The topmost unit of a laboratory instrument stack needs a flame-retardant floor that carries a solvent tub, about 70 N with bottles, and holds a drip pan. From the front edge (x = 0), centre line (y = 0) and underside (z = 0), its plan follows the unit below, 422 x 325 mm with a front scallop 16 deep at 132 radius; that unit, 1.5 mm lower, has four sockets 17 wide and 1.5 deep at x = 80 and 409, y = ±120, each with a screw head 5.5 x 2.4 standing on its floor. The tub's floor lies at z = 14 and its two screw bosses end at z = 5, at x = 110 and 340 on the centre line, for 2.9 mm screws with heads 5.5 x 2.4, and its rear skirt ends at z = 16.3, above the rear wall; the pan lies at z = 2.5 up to x = 73 with a 9 mm nose forward at y = -44, the side panels stand on the rim at z = 16 and their lips reach down to z = 11 at y = ±157.6 to 159.7, over x = 70 to 103 and 410 to 418, and 1,500 are needed a year.

Flame retardance and a fixed, detailed plan point to a PC-ABS V0 moulding: an open tray 16 mm high with 2.5 mm walls, draft and 1.25 mm inside corners.

Four feet, 16 mm across and 3 mm long, bridge the 1.5 mm gap and enter the sockets by the other 1.5 mm. They are hollow, which keeps their walls near 2 mm and clears the screw heads in the sockets by 0.6 mm.

A cross rib at x = 74 rises to z = 14, stops the pan from sliding back and carries the tub's floor. Short ribs at x = 104 and 409 stand about 0.35 mm from the ends of the side-panel lips and so locate them; the front pair also supports the tub. At the rear the floor gives way under the screw boss until, 0.3 mm lower, the tub's skirt rests on the rim. All ribs are 1.5 mm thick, to limit sink marks underneath.

Under each tub boss the floor steps up to z = 5. The 8 mm recess this leaves is 2.5 mm deep, so the screw head stays inside the underside, with 2.5 mm of plastic above it. A notch at y = -44 lets the pan's nose through.

CAD program (FreeCAD, mm):

```python
"""Tray base."""

import math

import FreeCAD as App
import Part
from FreeCAD import Vector

FOOT_D = 16
FOOT_H = 3
WALL, RIB, DRAFT, DEEP_DRAFT = 2.5, 1.5, 1, 0.6
COVE, SHUT_OFF = WALL / 2, 3  # radius of inside corners, and draft where core and cavity shut on each other
DEPTH = 422
BAND_Y = 162.5
BASE_H = 16
SCALLOP_R, SCALLOP_DEEP = 132, 16
VENTS, VENT_PITCH, VENT_X = 37, 8.1, 258
FEET = [(x, y) for x in (80, 409) for y in (-120, 120)]  # they nest in the top below
TUB_SCREWS = [(110, 0), (340, 0)]
LEDGES = (104, 409)  # ribs that locate the side panels; the front pair also carries the tub
SPOUT = (-44, 7)
PAN_X = 73
TUB_FLOOR = 14
TUB_SEAT = 5


def about(middle, size):
    return middle - size / 2, middle + size / 2


def lean(depth, taper):
    return abs(depth) * math.tan(math.radians(taper))


def outline(u, v, z, r=0):
    """Rectangle at height z, with corners of radius r."""
    if not r:
        corners = [(u[0], v[0]), (u[1], v[0]), (u[1], v[1]), (u[0], v[1]), (u[0], v[0])]
        return Part.makePolygon([Vector(x, y, z) for x, y in corners])
    centres = [(u[1] - r, v[1] - r), (u[0] + r, v[1] - r), (u[0] + r, v[0] + r), (u[1] - r, v[0] + r)]
    arcs = [Part.makeCircle(r, Vector(x, y, z), Vector(0, 0, 1), 90 * i, 90 * i + 90) for i, (x, y) in enumerate(centres)]
    edges = []
    for i, arc in enumerate(arcs):
        edges += [Part.makeLine(arcs[i - 1].Vertexes[-1].Point, arc.Vertexes[0].Point), arc]
    return Part.Wire(edges)


def pad(z, u, v, depth, taper, at=((0, 0),), r=0):
    """Rectangular blocks from height z; their walls lean inward by taper."""
    d = lean(depth, taper)
    end = outline((u[0] + d, u[1] - d), (v[0] + d, v[1] - d), z + depth, r - d if r else 0)
    block = Part.makeLoft([outline(u, v, z, r), end], True, True)
    return [block.translated(Vector(x, y, 0)) for x, y in at]


def boss(z, d, depth, at):
    """Round blocks from height z, with draft."""
    r = d / 2
    return [Part.makeCone(r, r - lean(depth, DRAFT), abs(depth), Vector(x, y, z), Vector(0, 0, depth)) for x, y in at]


def band(depth, inset=0):
    """Block with the tray's plan, from the rim down; inset, it is the cavity. The lines pass through the scallop."""
    block = pad(BASE_H, (inset, DEPTH - inset), (inset - BAND_Y, BAND_Y - inset), -depth, DRAFT, r=0 if inset else 2)[0]
    r = SCALLOP_R + inset
    middle = Vector(SCALLOP_DEEP - SCALLOP_R, 0, BASE_H - depth)
    scallop = Part.makeCone(r + lean(depth, DRAFT), r, depth, middle)
    scallop.rotate(middle, Vector(0, 0, 1), 180)  # keeps the seam out of the tray's wall
    return block.cut(scallop).Solids[0]


# shell, with all inside corners rounded below the rim
cavity = band(BASE_H - WALL, WALL)
cavity = cavity.makeFillet(COVE, [e for e in cavity.Edges if e.CenterOfMass.z < BASE_H - 1])
base = band(BASE_H).cut(cavity)

base = base.fuse(boss(0, FOOT_D, -FOOT_H, FEET)).removeSplitter()
base = base.cut(boss(-FOOT_H, FOOT_D - 4, FOOT_H, FEET))

# The leak pan's gutter lies in it.
gutter_notch = pad(BASE_H, (4, 16), about(SPOUT[0], 10.8), WALL - BASE_H, SHUT_OFF)
base = base.cut(gutter_notch).removeSplitter()

type_plate = Part.makeBox(0.6, 53, 9.5, Vector(0, -150, 3.5))  # recess for the type plate
base = base.cut(type_plate)

ribs = pad(WALL, about(PAN_X + 1, RIB), (-150, FEET[1][1] + 8), TUB_FLOOR - WALL, DEEP_DRAFT)
ribs += pad(WALL, about(0, RIB), about(0, 11), TUB_FLOOR - WALL, DEEP_DRAFT, [(x, s * 156) for x in LEDGES for s in (-1, 1)])
base = base.fuse(ribs + boss(WALL, 13, TUB_SEAT - WALL, TUB_SCREWS)).removeSplitter()

base = base.cut(boss(0, 8, TUB_SEAT - WALL, TUB_SCREWS))
base = base.cut([Part.makeCylinder(3.6 / 2, TUB_SEAT, Vector(x, y, 0)) for x, y in TUB_SCREWS])

places = [(VENT_X + (i - (VENTS - 1) / 2) * VENT_PITCH, s * (BAND_Y - 1)) for i in range(VENTS) for s in (-1, 1)]
vents = pad(BASE_H, about(0, 4.8), about(0, 4), -4, SHUT_OFF, places)
base = base.cut(vents).removeSplitter()

result = base
Part.show(result)
```
